The steering actuator of a test rover pushes and pulls its steering arm with up to 240 N, through an end piece on a 12 mm push rod. The rod's end has an M8 thread 12 mm deep, and the pin's axis lies 18 mm beyond that end, square to the rod. The pin is a 6 mm shoulder screw in a dry plastic bush, 7 mm outside and 6 mm long; the arm, with a tip of 7 mm radius, and the screw's 10 mm head leave 8 mm between them, and the arm swings about 30° each way in dry dust. Four pieces are needed a year.

Most of the shape is round, so it is turned from 12 mm 6061 bar, and then two flats are milled and the eye is reamed. The M8 stud is 10 mm long and has a 6.2 mm relief groove at its shoulder, so the shoulder seats on the rod. That groove is the weakest section: 240 N on 30 mm² is 8 MPa.

The flats are 7.8 mm apart, which leaves 0.2 mm of play between arm and screw head. They start 16 mm before the pin, so the full-diameter part stays clear of the arm's tip at full lock. The 7 mm bore grips the bush, and the end is rounded.

The model, in FreeCAD:

```python
"""Rod eye."""

import math

import FreeCAD as App
import Part
from FreeCAD import Vector

X = Vector(1, 0, 0)
Z = Vector(0, 0, 1)
SIDES = (1, -1)  # the flats face +X and -X
KINGPIN_Y = 228
ANCHOR_Y = 20
EYE_T = 7.8
REACH = KINGPIN_Y - ANCHOR_Y
EYE_BORE = 7
ROD_END = 190
EYE_D, EYE_STUD = 12, 10
STUD_R, STUD_CHAMFER = 4, 0.9  # M8
TOP_ROUND = 3


def slab(x0, x1, y0, y1, z0, z1):
    corner = Vector(min(x0, x1), min(y0, y1), min(z0, z1))
    return Part.makeBox(abs(x1 - x0), abs(y1 - y0), abs(z1 - z0), corner)


EYE_AT, EYE_NECK, EYE_RELIEF = REACH - ROD_END, 2, (6.2, 2.5)
EYE_R, EYE_TOP = EYE_D / 2, EYE_AT + 7

# Half section in the XZ plane, with the thread relief under the eye
ROD_EYE = [
    (EYE_R - TOP_ROUND, EYE_TOP),
    (0, EYE_TOP),
    (0, -EYE_STUD),
    (STUD_R - STUD_CHAMFER, -EYE_STUD),
    (STUD_R, -EYE_STUD + STUD_CHAMFER),
    (STUD_R, -EYE_RELIEF[1]),
    (EYE_RELIEF[0] / 2, -EYE_RELIEF[1]),
    (EYE_RELIEF[0] / 2, 0),
    (EYE_R, 0),
    (EYE_R, EYE_TOP - TOP_ROUND),
]
points = [Vector(x, 0, z) for x, z in ROD_EYE]
bulge = TOP_ROUND * math.sqrt(0.5)
middle = Vector(EYE_R - TOP_ROUND + bulge, 0, EYE_TOP - TOP_ROUND + bulge)
rounding = Part.Arc(points[-1], middle, points[0]).toShape()
profile = Part.Wire(Part.makePolygon(points).Edges + [rounding])
part = Part.Face(profile).revolve(Vector(0, 0, 0), Z, 360)

for s in SIDES:
    part = part.cut(slab(s * EYE_T / 2, s * EYE_D, -EYE_D, EYE_D, EYE_NECK, 2 * EYE_AT))
part = part.cut(Part.makeCylinder(EYE_BORE / 2, EYE_T, Vector(-EYE_T / 2, 0, EYE_AT), X))

result = part.removeSplitter()
Part.show(result)
```
